A sheet steel shelf under a conveyor needs support from below. It lies in a frame of 40 mm high tubes whose inner faces are 820 mm apart. The shelf's underside is 2 mm below the tops of these tubes, and nothing may hang lower than their undersides.

Design the rib that crosses from one side to the other. A 50 kg stack of carton blanks can bear on the middle of a single rib. Two of the ribs also hold down a motor: at full chain pull each sees 1,150 N upward at 65 mm from one end and 490 N downward at 165 mm. Make one design for all four places in a conveyor; we build 100 conveyors a year.

There are 38 mm between the shelf's underside and the bottom of the frame. A 30 x 30 x 2 mm S235 square tube fits with 8 mm to spare and gives the shelf a flat face to be welded to.

The stack decides the section: 490 N x 820/4 = 100 N·m, on about 1.9 cm³, gives 53 MPa. The sag is just under 1 mm. The motor's pull gives only about 43 N·m, because it acts close to the end.

The rib is sawn to 820 mm with square ends and welded between the frame's inner faces. A 5 mm vent, 60 mm from one end, lets hot air out when the second end is closed.

CAD program (CadQuery, mm):

```python
"""Shelf rib, drawn on end along z. In the conveyor it lies flat, with the +y wall and its vent facing down."""

import cadquery as cq

WIDTH = 900
TUBE = 40
WALL, RIB = 2, 30
TUBE_R = 2.5
VENT_D, VENT_AT = 5, 60  # lets air out of each closed tube
INSIDE = WIDTH - 2 * TUBE
VENT = [(VENT_AT, VENT_D)]
size = RIB
length = INSIDE
holes = VENT
wall = WALL
corner = TUBE_R

bore = (
    cq.Workplane("XY")
    .rect(size - 2 * wall, size - 2 * wall)
    .extrude(length)
    .edges("|Z")
    .fillet(corner - wall)
)
tube = (
    cq.Workplane("XY")
    .rect(size, size)
    .extrude(length)
    .edges("|Z")
    .fillet(corner)
    .cut(bore)
)
for z, d in holes:
    tube = tube.cut(cq.Workplane("XZ").center(0, z).circle(d / 2).extrude(-size))

result = tube
```
